Weight plates on a home trainer slide on a steel sleeve that rides on a level bar. We need the piece that closes the sleeve's outer end and keeps the sleeve on the bar.

The sleeve is 49 mm outside and 45 mm inside. The bar is Ø28, with an M10 thread in its end, and that end lies 12 mm inside the sleeve's end face. An M10 socket screw (head 16 mm across, 10 mm high) with a 20 × 2 mm washer holds the piece on. The screw must not stand out, because plates and hands pass over it. Nothing may be larger than the sleeve, or plates with 50 mm bores will catch.

The bar is level, so the piece sees only knocks from plates being loaded. Sweat and damp must not mark it. Four per machine, 6,000 a year.

At 6,000 a year a small injection mould pays, and PA6 takes knocks and does not rust.

A 3 mm flange, Ø49 like the sleeve, covers the sleeve's end and holds it on. Behind it a cup reaches 12 mm into the sleeve and stands on the end of the bar. The screw clamps the cup's 3 mm floor between washer and bar, so the plastic is squeezed there and not bent.

The recess is 20.6 mm across and 12 mm deep: washer and screw head fill it exactly, and the head ends flush.

A separate 3 mm skirt, Ø44.5, centres the cap in the sleeve with 0.25 mm of play all round. Keeping skirt and cup apart leaves walls of 1.5 to 3 mm with no thick lump to sink. The cup has 0.94° of draft; the short skirt is straight.

The part in CadQuery (millimetres):

```python
"""End cap, about z: its outer face is at z = 0, the sleeve's end face at z = -3 and the bar's end at z = -15."""

from math import radians, tan
import cadquery as cq

M10_CLEAR = 11
SLIP = 0.25
DRAFT, LAND = 0.75, 3  # degrees of draft reckoned over CAP_SEAT (the cup's 12 mm walls get 0.94), and the length of a straight skirt
HOLDER_D = 49
HOLDER_WALL = 2
CAP_LID, CAP_SEAT, CAP_RECESS, CAP_WALL = 3, 15, 20.6, 2.5


def turned(profile):
    return cq.Workplane("XZ").polyline(profile).close().revolve(360, (0, 0, 0), (0, 1, 0))


seat, cup, hole, lean = HOLDER_D / 2 - HOLDER_WALL - SLIP, CAP_RECESS / 2, M10_CLEAR / 2, CAP_SEAT * tan(radians(DRAFT))
lid, skirt, floor = -CAP_LID, -CAP_LID - LAND, CAP_LID - CAP_SEAT

result = turned([(HOLDER_D / 2, 0), (HOLDER_D / 2, lid), (seat, lid), (seat, skirt), (seat - 1.5, skirt), (seat - 1.5, lid), (cup + CAP_WALL, lid),
               (cup + CAP_WALL - lean, -CAP_SEAT), (hole, -CAP_SEAT), (hole, floor), (cup, floor), (cup + lean, 0)])
```
